Design the pivot for a spring-loaded door latch. The lever swings on it between two cheeks fixed to the door.

The axis is upright. Depths run down from the upper cheek's outer face.

- Upper cheek: 0 to 6.8 mm; lower cheek: 47.2 to 54 mm. Both are reamed to 10 mm in line.
- Lever: 40 mm wide between them, also bored 10 mm. It swings 16° at each opening.
- Two springs push the lever sideways, with about 290 N together when it is shut and 540 N when it is pulled fully open.
- The pin goes in from above, by hand, with lever and springs already in place. It must come out again for a change of springs.
- It may not work its way out as the lever moves.
- Around the bores the cheeks are flat to a radius of 12 mm.
- Room air, touched by operators; 40 a year.

A plain headed pin with a clip suits a pivot that has to come apart. The shank is 9.95 mm, which gives 0.05 mm of play in the 10 mm bores: it pushes in by hand and the lever hardly rocks.

The 15 mm head, 3 mm thick, sits on the upper cheek, so gravity keeps the pin in even if the clip is lost. The groove for the clip is 8 mm across and starts 54.2 mm under the head, 0.2 mm past the lower cheek, so the clip does not pinch the cheeks together. Head and clip both fit on the cheeks' flats. A 0.8 mm chamfer leads the end into the lever. The springs push with 290 N even in the shut position, too much to hold in line by hand, so a screw clamp presses the lever back against them until the bores line up. It also takes their load off the pin when that comes out.

Bending decides the strength: 540 N spread over the 40 mm lever, on supports 47.2 mm apart, gives 3700 N mm / 97 mm³ = 38 MPa. C45 bears this easily. The pin is turned, grooved and parted off in one run, then blackened against rust from hands.

The part in CadQuery (millimetres):

```python
"""Latch pin."""

import cadquery as cq

E_CLIP = {10: (8, 16, 1), 16: (12, 23, 1.3)}  # DIN 6799, by its pin: groove, outside, thickness
SLIP = 0.05
LATCH_PIN = 10
LEVER_W = 40

d = LATCH_PIN
grip = LEVER_W + 14

groove, _, clip = E_CLIP[d]
end = -grip - 0.2 - clip - 0.05

pin = (
    cq.Workplane("XZ")
    .polyline([
        (0, end - 3),
        ((d - SLIP) / 2, end - 3),
        ((d - SLIP) / 2, end),
        (groove / 2, end),
        (groove / 2, -grip - 0.2),
        ((d - SLIP) / 2, -grip - 0.2),
        ((d - SLIP) / 2, 0),
        ((d + 5) / 2, 0),
        ((d + 5) / 2, 3),
        (0, 3),
    ])
    .close()
    .revolve(360, (0, 0, 0), (0, 1, 0))
    .faces("<Z or >Z")
    .edges()
    .chamfer(0.8)
)

result = pin
```
